Each side of an underwater vehicle carries a flooded cargo pod that can be dropped. We need the pod's straight body, four a year, identical for port and starboard.

Positions run aft from midway between the two hanging points.
- Cargo: 350 kg in air, up to 380 mm across and 2.2 m long, loaded from aft. A nose joint and a foam disc take the first 105 mm inside.
- Outside diameter 490 mm, to suit the existing end caps and supports.
- Hanging points at the crown, at -700 and +700 mm. Each is a post with a 25 mm spigot, screwed to a 60 mm long metal shoe inside, which follows the bore over 120 degrees. The laden pod weighs 405 kg.
- It must fill without trapped air and drain when lifted.
- Overall length under 2.9 m.
- Sea water and sun.

A straight round body would best be sawn from pipe, but plastic pipe is sold at 450 and 500 mm, not at 490. I choose ABS sheet, formed to 490 mm outside with an 8 mm wall. Two halves, each from a strip 757 mm wide, are bent hot over a round plug and butt-welded along both sides at mid-height, clear of the holes and the shoes. The seams are planed flush. It doesn't corrode, it weighs little in water, and paint keeps the sun off it.

The tube runs from -1,285 to +1,325 mm, 2,610 mm in all, which leaves 2.5 m for cargo behind the foam.

As a beam it hardly works: the aft overhang makes under 400 N m, or 0.3 MPa. Beside each shoe the wall carries half of 2 kN on each side. Over the shoe's 60 mm length that is 2 MPa. The cargo bends the wall more where it lies on the bottom. 350 kg over 2.2 m is 1.56 N/mm, which on a ring of 241 mm mean radius makes at most 0.239 x 1.56 x 241 = 90 N mm per mm of length, or 8 MPa in an 8 mm wall. Beside a drain hole that about doubles, to 17 MPa, still under half of the 40 MPa at which ABS yields.

Two 25.5 mm holes in the crown pass the posts' spigots.

At four stations along the length a 20 mm hole at the top lets air out, and a 14 mm one at the bottom drains the last water. Between them, 14 and 28 mm vents lie low on both sides. They are mirrored left to right, so one tube serves either side of the vehicle.

CAD program (CadQuery, mm):

```python
"""Pod tube. x runs aft, and the brief's zero lies at x = 3865; y and z start from the tube's axis, with z up."""

import math
import cadquery as cq

MID = 3865  # midway between the two hanging points
POD_R = 245
POD_WALL = 8
POD_X = (2580, 5190)
POD_LUGS, POD_VENTS = (-700, 700), (-985, -480, 520, 1035)  # from the middle
POD_VENT_HOLES = ((-28, 14), (-41, 28))  # angle and diameter
POD_BLEEDS = ((90, 20), (270, 14))  # air out at the crown, water out below
POD_POST_SPIGOT = 25


def polar(r, angle):
    return r * math.cos(math.radians(angle)), r * math.sin(math.radians(angle))


def drill(body, xs, angle, d):
    """Cuts a row of radial holes through one side of the tube."""
    row = cq.Plane(origin=(MID, 0, 0), xDir=(1, 0, 0), normal=(0, *polar(1, angle)))
    cutters = cq.Workplane(row).pushPoints([(x, 0) for x in xs]).circle(d / 2).extrude(POD_R + POD_WALL)
    return body.cut(cutters)


def pod_tube_holes():
    """Vents low on both sides, so that one tube serves port and starboard."""
    rows = [(POD_VENTS, b, d) for a, d in POD_VENT_HOLES for b in (a, 180 - a)]
    rows += [(POD_VENTS, a, d) for a, d in POD_BLEEDS]
    return rows + [(POD_LUGS, 90, POD_POST_SPIGOT + 0.5)]


tube = (
    cq.Workplane("YZ")
    .workplane(offset=POD_X[0])
    .circle(POD_R)
    .circle(POD_R - POD_WALL)
    .extrude(POD_X[1] - POD_X[0])
)
for xs, angle, d in pod_tube_holes():
    tube = drill(tube, xs, angle, d)

result = tube
```
